When a drone's arm folds through 122°, the leads through its hinge are tugged. This piece holds them inside the hinge's moving half, so the pull stops short of the solder joints.

- Datum: centre of the knuckle's stub, the 22 × 20 mm bar of the hinge's moving half that the channel is cut into; y across, z up.
- Channel: y −7.8 to 8.8 mm at this station, its −y side widening by 0.1 mm per mm toward the arm; floor at z −8.4. It is open on top until the arm's sleeve covers it at z 10.2.
- Leads, stacked at y 1.3: 3.4 mm at z −4.2, 3.4 mm at z 0, and a 2 mm signal pair at z 3.6; in half of the hinges the stack is upside down. A braided sleeve binds the three on the hull side.
- The leads already have connectors or are soldered, so they cannot be threaded through a closed hole.
- −10 to 40 °C, damp.
- Quantity: 480 a year.

Rubber can grip the supply leads without cutting their insulation, and EPDM stands damp and cold. The outline has no features through its depth, so a laser cuts it from 5 mm sheet with no mould, which suits 480 a year.

The block is 16.8 × 18.6 mm. It fits the channel closely, with a 0.2 mm squeeze at the narrow end and a gap of about 0.3 mm at the wide one, and reaches up to the arm's sleeve, which then shuts it in. It is bonded in place.

One slot, 3 mm wide and 11.8 mm high, takes all three leads. It squeezes the two supply leads by 0.4 mm. The 2 mm signal pair is loose in it and relies on the braided sleeve that ties it to the others. That is a miss: if the pair slips in the braid, the pull reaches its solder joints. It must be wound with self-fusing silicone tape to 3.4 mm where it crosses the slot, so that it is squeezed like the supply leads; three leads of 3.4 mm take 10.2 of the slot's 11.8 mm.

A 1 mm slit runs from the slot to the top edge. The rubber opens there, so finished leads are laid in from the side. Once the sleeve is over it, they cannot climb out.

CAD program (CadQuery, mm):

```python
"""Harness grommet. Grips the leads in the knuckle, so that folding doesn't pull on their solder joints.
The datum's y and z are x and y here; z runs along the leads toward the arm, from the channel's narrow end."""

import cadquery as cq

KNUCKLE_T = 20
STUB_W = 22
STUB_RAIL = 2.2
STUB_FLOOR = 1.6
GRIP_AT, GRIP_T, GRIP_SLOT = (40, 1.3), 5, (3, 11.8)  # the harness grommet in the stub
BOND = 0.2  # gap between the knuckle and the arm's sleeve, filled with epoxy elsewhere and by the rubber here

inner, t = STUB_W / 2 - STUB_RAIL, KNUCKLE_T / 2
x0, x1, y0, y1 = 0.8 - inner, inner, STUB_FLOOR - t, t + BOND

slot = cq.Workplane("XY").center(GRIP_AT[1], 0).slot2D(GRIP_SLOT[1], GRIP_SLOT[0], 90).extrude(GRIP_T)
slit = cq.Workplane("XY").center(GRIP_AT[1], KNUCKLE_T / 2).rect(1, KNUCKLE_T).extrude(GRIP_T)  # the leads are laid in here

grommet = (
    cq.Workplane("XY", origin=(x0, y0, 0))
    .box(x1 - x0, y1 - y0, GRIP_T, centered=False)
    .edges("|Z")
    .fillet(1)
    .cut(slot)
    .cut(slit)
)

result = grommet
```
